Dust on a round rail would be rolled in by the cart's rollers. Each roller block therefore needs something at both ends that cleans the rail and leaves a film of oil.

Distances are from the rail's centre, outward:

- Rail: 14 mm in diameter, hard chromed, passing at up to 13.9 m/s. The jaws that hold it reach out to 2.4 mm.
- Holder: a plastic cap with a pocket 4.4 mm thick and 16.4 mm high, open toward the rail. Between 14 and 21 mm the pocket is 19.4 mm high.
- A spring 4 mm in diameter pushes toward the rail from 19 mm, with about 2.4 N.
- The part must follow its own wear by 1 mm, yet not fall out when the cart is off the rail.
- Oil is added through the cap.

160 a year, replaceable by hand.

Felt holds oil and gives way to the rail's shape, so one piece can both wipe and lubricate. It is cut by laser from 4 mm sheet, which needs no tool and leaves 0.4 mm of play in the pocket.

The front is hollowed to the rail's 7 mm radius and wraps its outer side, where the rollers run. It starts 4 mm from the rail's centre, which keeps it 1.6 mm clear of the jaws when new, and 0.6 mm once it has advanced 1 mm with wear. The body is 16 mm high and ends at 19 mm, where the spring presses on its flat back.

Retention is part of the outline: a barb 1.5 mm high on each edge, near the back. The felt squeezes through the 16.4 mm mouth, and the barbs open out in the higher part of the pocket. Their front faces stand at 15 mm and the pocket's step at 14 mm, so the felt can advance 1 mm as it wears and then stops.

The part in CadQuery (millimetres):

```python
"""Wiper.

x points outward from the rail; the origin is the roller's centre, 24 mm from the rail's centre.
"""

import cadquery as cq

RAIL_D = 14
ROLLER_REACH = 24
WIPER_T = 4
WIPER_H = 16
WIPER_FRONT = -20
WIPER_BACK = -5
BARB_H = 1.5
BARB_L = 4


def wiper_edge():
    """The felt's upper edge with its barb, from the back to the front."""
    edge, barb = WIPER_H / 2, WIPER_BACK - BARB_L
    return [(WIPER_BACK, edge), (barb + BARB_H, edge + BARB_H), (barb, edge + BARB_H), (barb, edge), (WIPER_FRONT, edge)]


rail = cq.Workplane("XY").center(-ROLLER_REACH, 0).circle(RAIL_D / 2).extrude(WIPER_T, both=True)

wiper = (
    cq.Workplane("XY")
    .polyline(wiper_edge() + [(u, -v) for u, v in reversed(wiper_edge())])
    .close()
    .extrude(WIPER_T / 2, both=True)
    .cut(rail)
)

result = wiper
```
